A small shaft links a micro servo's output gear to its position sensor, and is also the output's lower bearing. Measure z from its lower end.

- z 0 to 3: the sensor's rotor, with a socket for a 1.5 mm shaft with one flat, 0.5 mm from the axis, pressed 0.02 mm tight.
- z 3.8 to 6: a plain plastic bearing, bore 1.53 mm.
- z 6 to 9.5: a loose gear, bore 1.53 mm, turning much faster than the shaft.
- z 9.5 to 13.5: the output gear's seat, of the same section and 0.015 mm tight, its flat on the same side.

There must be no lost motion from gear to sensor. The bearing takes up to 60 N sideways at z 4.9; the torque is only the sensor's friction. The air is damp. We need 200,000 a year.

Bending decides the steel. 60 N at z 4.9 acts 4.6 mm below the output gear, so the moment there is 276 N mm. The D section has a modulus of about 0.25 mm³, which makes it 1,100 MPa. Soft stainless would bend, so I use 420, hardened. It also resists rust and gives the loose gear a hard face to run on.

At 200,000 a year the blank is cut from wire and formed on a header, then hardened and ground centreless to 1.5 mm.

Each end has a flat 4 mm long. The sensor's socket needs only 3, but with both ends alike the shaft can't go in the wrong way up. The flats lie on the same side, so they also clock gear and sensor to each other. That leaves 5.5 mm fully round for the loose gear and nearly all of the bearing. Chamfers of 0.3 mm start the press fits.

CAD program (build123d, mm):

```python
"""Output shaft. Both ends are alike: one is pressed into the potentiometer's rotor and one into the output gear, which the flats clock to each other."""

from build123d import *

LEAD_IN = 0.3
SHAFT_D, SHAFT_L, SHAFT_FLAT, SHAFT_FLAT_L = 1.5, 13.5, 0.5, 4  # the flat's distance from the axis
BOTTOM = (Align.CENTER, Align.CENTER, Align.MIN)

with BuildPart() as shaft:
    Cylinder(SHAFT_D / 2, SHAFT_L, align=BOTTOM)
    chamfer(shaft.edges().filter_by(GeomType.CIRCLE), LEAD_IN)
    with Locations((-SHAFT_FLAT, 0, 0), (-SHAFT_FLAT, 0, SHAFT_L - SHAFT_FLAT_L)):
        Box(SHAFT_D, SHAFT_D, SHAFT_FLAT_L, align=(Align.MAX, Align.CENTER, Align.MIN), mode=Mode.SUBTRACT)

result = shaft.part
```
